Please design the collar that sets how deep a sputter gun reaches into our vacuum chamber. There are three guns to a machine and 40 machines a year, so 120 collars.

The gun hangs on a polished stainless tube, 19.05 mm outside with a 1.6 mm wall, tilted 34° from upright. The collar grips this tube anywhere along its length and rests on a brass gland nut, 36 mm across with a 19.5 mm hole. Call the nut's face zero. At the reference setting the underside of the gun's cap is at 68 mm, and the gun must be able to come at least 30 mm nearer.

The collar holds the gun's weight, about 15 N, and the air's push on the stem, 0.1 × 285 = 29 N. It must not mark the tube, and users reset it with a common hand tool. It is also the electrical return from stem to nut, up to 9 A at radio frequency. A 25 mm sleeve stands 50 mm from the stem's axis.

A slit ring drawn shut by one M4 screw grips the tube all round, where a set screw would dent its 1.6 mm wall. Even 500 N in the screw gives at least 2 × 0.15 × 500 = 150 N of grip, against about 45 N.

The collar is milled from aluminium plate and nickel plated, because bare aluminium grows an oxide that would spoil the contact with stem and nut.

It is 8 mm thick, so the 7 mm screw head lies within it and stays off the nut. That leaves the gun 68 − 8 = 60 mm of travel toward the wafer.

The outside is 36 mm across but stands 3 mm off the bore's centre, toward the slit. The screw sits 14.5 mm from the stem's axis; on a centred ring only 1.25 mm would be left outside its hole, and now there is 4.25 mm. The slit is 2.5 mm wide. A flat cut 7 mm from its middle seats the head squarely, and the far side is tapped.

The part in FreeCAD (millimetres):

```python
"""Depth collar. A slit clamp round the gun stem, drawn shut by an M4 screw."""

import FreeCAD as App
import Part
from FreeCAD import Vector

STEM_D = 19.05
PLATE_T = 8
CLEAR = {2: 2.4, 3: 3.4, 4: 4.5, 5: 5.5, 6: 6.6, 8: 9}
FRONT = Vector(0, -1, 0)


def block(x0, x1, y0, y1, z0, z1, r=0):
    box = Part.makeBox(x1 - x0, y1 - y0, z1 - z0, Vector(x0, y0, z0))
    if r:
        upright = [e for e in box.Edges if e.BoundBox.ZLength > (z1 - z0) / 2]
        box = box.makeFillet(r, upright)
    return box


CLAMP_SCREW = 14.5
CLAMP_EAR = 7

screw = Vector(-CLAMP_SCREW, 0, PLATE_T / 2)
part = Part.makeCylinder(36 / 2, PLATE_T, Vector(-3, 0, 0))
part = part.cut(Part.makeCylinder(STEM_D / 2, PLATE_T))
part = part.cut(block(-30, 0, -1.25, 1.25, 0, PLATE_T))
part = part.cut(Part.makeCylinder(CLEAR[4] / 2, 20, screw, FRONT))
part = part.cut(Part.makeCylinder(4 / 2, 20, screw, -FRONT))
part = part.cut(block(-30, -9, -30, -CLAMP_EAR, 0, PLATE_T, 1.2))

result = part.removeSplitter()
Part.show(result)
```
